Truck air at up to 8 bar shifts a pump's valve spool by a piston, and this cylinder encloses it. It bolts to the valve housing's flat face, the datum, by four 5/16-18 screws at ±26 and ±16.5 mm from the spool's axis. A cup centred on that axis stands out of the face; its 45.44 collar reaches 4.8 out, and its 43.8 body 18. A centring spring, 42.5 outside, needs a step at 60 for its 43.7 washer. The piston is 40.7 across with a 36 x 2.5 O-ring; its land lies from 71.5 to 80 and moves 12.7 each way, and its end reaches 113.7. A 45 x 1.5 O-ring seals the face. Each side of the piston needs a 1/8 NPT port, both on one side. The pump's body lies 33 below the axis. It lives in mud and salt; 3,000 a year.

A closed barrel with a flange and two port bosses would waste much metal if cut from solid. At 3,000 a year a permanent mould pays, so I cast it in A356 by gravity and paint it. The mould parts through the bosses, and a slide cores the bore.

Inside, the bore is machined in steps from the open end: 49.2 for the face seal, 45.5 over the cup's collar, 44 for the spring, and 41 from the step at 60 onward for the piston. A short cone leads its O-ring in.

The outside steps with it, from 49 to 46, so the wall is 2.5 in both parts, but only 1.8 where the reliefs for the four screw heads cut into the barrel. At 8 bar the hoop stress there is 0.8 × 22 / 1.8 = 10 MPa; casting sets the wall, not pressure.

The ports are at 41 and 100, clear of the piston's land at both ends of its stroke. A rib joins their bosses. The flange is 66 x 52, within the 33 below the axis.

CAD program (CadQuery, mm):

```python
"""Air cylinder."""

from math import hypot, radians, tan
import cadquery as cq

DRAFT = 1.1
LEAN = tan(radians(DRAFT))
NPT_1_8 = (10.1, 0.941, 8.9)
CUP_SEAT = 45.5
AIR_L, AIR_D, AIR_NOSE_D, AIR_STEP, AIR_R = 120, 49, 46, (66, 71), 3
AIR_FLANGE, AIR_FLANGE_T, AIR_FLANGE_R, AIR_SEAT = (66, 52), 11.5, 7, 10
AIR_SCREWS = [(a * 26, b * 16.5) for a, b in ((1, 1), (-1, 1), (-1, -1), (1, -1))]
AIR_PORTS, AIR_BOSS_D, AIR_BOSS_X, RIB_W, RIB_X = (41, 100), 15, 32, 10, 28
AIR_BORE, SPRING_ROOM, AIR_SHOULDER, AIR_GLAND, AIR_GLAND_L, AIR_CLAMP = 41, 44, 60, 49.2, 1.15, 5
AIR_INSIDE = [(AIR_GLAND, 0), (AIR_GLAND, AIR_GLAND_L), (CUP_SEAT, AIR_GLAND_L), (CUP_SEAT, AIR_CLAMP), (SPRING_ROOM, AIR_CLAMP), (SPRING_ROOM, AIR_SHOULDER),
              (AIR_BORE + 0.8, AIR_SHOULDER), (AIR_BORE, AIR_SHOULDER + 1.5), (AIR_BORE, AIR_L - 5.5)]
AIR_STOCK = 1.5
AIR_CORE = [(SPRING_ROOM - 2, -AIR_STOCK), (AIR_BORE - 2, AIR_SHOULDER), (AIR_BORE - 4.5, AIR_L - 5), (AIR_BORE - 7, AIR_L - 4)]
AIR_HOLE, AIR_SPOT, AIR_RELIEF = 8.4, 12.4, 20


def rounded(corners):
    """A face from its corners (x, y, radius)."""
    points = [(x, y) for x, y, _ in corners]
    sketch = cq.Sketch().polygon(points + points[:1])
    for x, y, radius in corners:
        if radius:
            sketch = sketch.reset().vertices(cq.selectors.NearestToPointSelector((x, y, 0))).fillet(radius)
    return sketch.reset()


def bore(d, start, end, places):
    return cq.Workplane("XY", origin=(0, 0, start)).pushPoints(places).circle(d / 2).extrude(end - start)


def turned(*points):
    """A turned piece from the points of its section (diameter, z)."""
    return cq.Workplane("XZ").polyline([(d / 2, z) for d, z in points]).close().revolve(360, (0, 0), (0, 1))


half_w, half_h, r, nose = AIR_FLANGE[0] / 2, AIR_FLANGE[1] / 2, AIR_D / 2, AIR_NOSE_D / 2

# The flange; its end leans away from the parting and is rounded
flange_top = AIR_FLANGE_T + 0.3
flange = cq.Workplane("XY").placeSketch(rounded([
    (half_w + 0.3, 0, 100), (half_w - 0.3, half_h, AIR_FLANGE_R), (0.3 - half_w, half_h, AIR_FLANGE_R),
    (-half_w - 0.3, 0, 100), (0.3 - half_w, -half_h, AIR_FLANGE_R), (half_w - 0.3, -half_h, AIR_FLANGE_R),
])).extrude(flange_top)
lean = (
    cq.Workplane("YZ", origin=(-100, 0, 0))
    .polyline([(-100, 0), (100, 0), (100, flange_top - 100 * LEAN), (0, flange_top), (-100, flange_top - 100 * LEAN)])
    .close()
    .extrude(200)
)
flange = flange.intersect(lean)
flange = flange.edges().filter(lambda e: e.Center().z > AIR_SEAT and abs(e.Center().y) > 0.1).fillet(0.8)

barrel = cq.Workplane("XZ").placeSketch(rounded([
    (0, 0, 0), (r, 0, 0), (r, AIR_STEP[0], 3), (nose, AIR_STEP[1], 3), (nose, AIR_L - 0.5, AIR_R), (0, AIR_L, 0),
])).revolve(360, (0, 0), (0, 1))
casting = flange.union(barrel)
for x, y in AIR_SCREWS:
    casting = casting.cut(cq.Workplane(obj=cq.Solid.makeCone(
        AIR_SPOT / 2 + 0.8, AIR_SPOT / 2 + 0.6, AIR_RELIEF, cq.Vector(x, y, AIR_FLANGE_T + 1))))

# A tapering rib on one side; on the other the port bosses and the rib that joins them
ribs = (
    cq.Workplane("XZ")
    .polyline([
        (-half_w, 1), (0, 1), (0, AIR_PORTS[0]), (RIB_X, AIR_PORTS[0]), (RIB_X, AIR_PORTS[1]), (0, AIR_PORTS[1]),
        (0, AIR_L - 6), (1 - nose, AIR_L - 6), (-half_w, AIR_FLANGE_T),
    ])
    .close()
    .extrude(RIB_W / 2, taper=3)
)
casting = casting.union(ribs.union(ribs.mirror("XZ")))
boss = rounded([(0, 0, 0), (AIR_BOSS_X + 0.2, 0, 0), (AIR_BOSS_X, AIR_BOSS_D / 2, 1), (0, AIR_BOSS_D / 2 + 1, 0)])
for z in AIR_PORTS:
    casting = casting.union(cq.Workplane("XZ", origin=(0, 0, z)).placeSketch(boss).revolve(360, (0, 0), (1, 0)))


def at_barrel(edge):
    p = edge.positionAt(0.5)
    return hypot(p.x, p.y) < r + 0.1 and RIB_W / 2 - 0.1 < abs(p.y) < RIB_W and p.z > AIR_FLANGE_T + AIR_RELIEF + 2


# Ribs and bosses blend into the barrel
casting = casting.edges().filter(at_barrel).fillet(1.5)

cylinder = (
    casting
    .cut(turned((0, 0), *AIR_INSIDE, (0, AIR_INSIDE[-1][1])))
    .cut(turned((0, -AIR_STOCK), *AIR_CORE, (0, AIR_CORE[-1][1])))
    .cut(bore(AIR_HOLE, 0, AIR_SEAT, AIR_SCREWS))
    .cut(bore(AIR_SPOT, AIR_SEAT, AIR_SEAT + 5, AIR_SCREWS))
    .cut(cq.Workplane("YZ").pushPoints([(0, z) for z in AIR_PORTS]).circle(NPT_1_8[0] / 2).extrude(AIR_BOSS_X + 1))
)

result = cylinder
```
